Each guide rail of an aluminium ram is screwed down over a T-slot. This part gives the screws their threads.

- Slot: mouth 5.6 mm, inside 12.6 mm wide and 6 mm high, under lips 4 mm thick. It is open at the ram's ends.
- Rail: 1,085 mm long, with 18 holes for M5 at 60 mm pitch, the first 40 mm from its lower end.
- Screws: M5 x 16. They reach 9 mm below the rail's base.
- Tightening torque: 4.4 N m, about 4.4 kN of clamping in each screw.
- All 18 threads must be found through the rail's holes, with no access to the slot from the side.
- Needed: 600 a year, three to a machine.

Eighteen loose nuts in a closed slot would each have to be fished into line. One strip as long as the rail brings all the threads into place when its end is lined up with the rail's.

The section is 12 x 5 mm, a stock size of flat bar. It slides in the 12.6 mm slot with 0.6 mm of play and cannot turn. The screws reach 5 mm past the lips, so they use the strip's whole thickness and stop above the slot's floor.

S235 is strong enough: 4.4 kN over about 59 mm² of thread is 75 MPa in shear. The bar is bright drawn, so it needs only sawing to 1,085 mm, then drilling and tapping right through in a jig. The jig holds the 60 mm pitch, which matters because one misplaced hole would stop the whole rail.

CAD program (FreeCAD, mm):

```python
"""Z nut strip, drawn lying along x, with its lower end at x = 0."""

import FreeCAD as App
import Part
from FreeCAD import Vector

PITCH = {3: 0.5, 4: 0.7, 5: 0.8, 6: 1, 8: 1.25, 10: 1.5, 12: 1, 16: 2, 20: 1.5}  # M12 and M20 are fine threads
TAP_DRILL = {3: 2.5, 4: 3.3, 5: 4.2, 6: 5, 8: 6.8, 12: 11, 16: 14, 20: 18.5}
RUN_OUT = 3  # pitches of drilled hole under a blind thread
RAIL_PITCH = 60
STRIP_W = 12
STRIP_T = 5
Z_RAIL_L = 1085
Z_RAIL_SCREWS = 18
Z_RAIL_HOLES = [40 + RAIL_PITCH * k for k in range(Z_RAIL_SCREWS)]


def tapped(m, top, depth=None, drilled=None):
    """A metric thread, right through or so deep over its tap drill."""
    down = Vector(0, 0, -1)
    hole = Part.makeCylinder(m / 2, depth or STRIP_T, top, down)
    if depth:
        drill = Part.makeCylinder(TAP_DRILL[m] / 2, drilled or depth + RUN_OUT * PITCH[m], top, down)
        hole = hole.fuse(drill)
    return hole


x0 = 0
length = Z_RAIL_L
holes = Z_RAIL_HOLES

strip = Part.makeBox(length, STRIP_W, STRIP_T, Vector(x0, -STRIP_W / 2, 0))
strip = strip.cut([tapped(5, Vector(x, 0, STRIP_T)) for x in holes])

result = strip
Part.show(result)
```
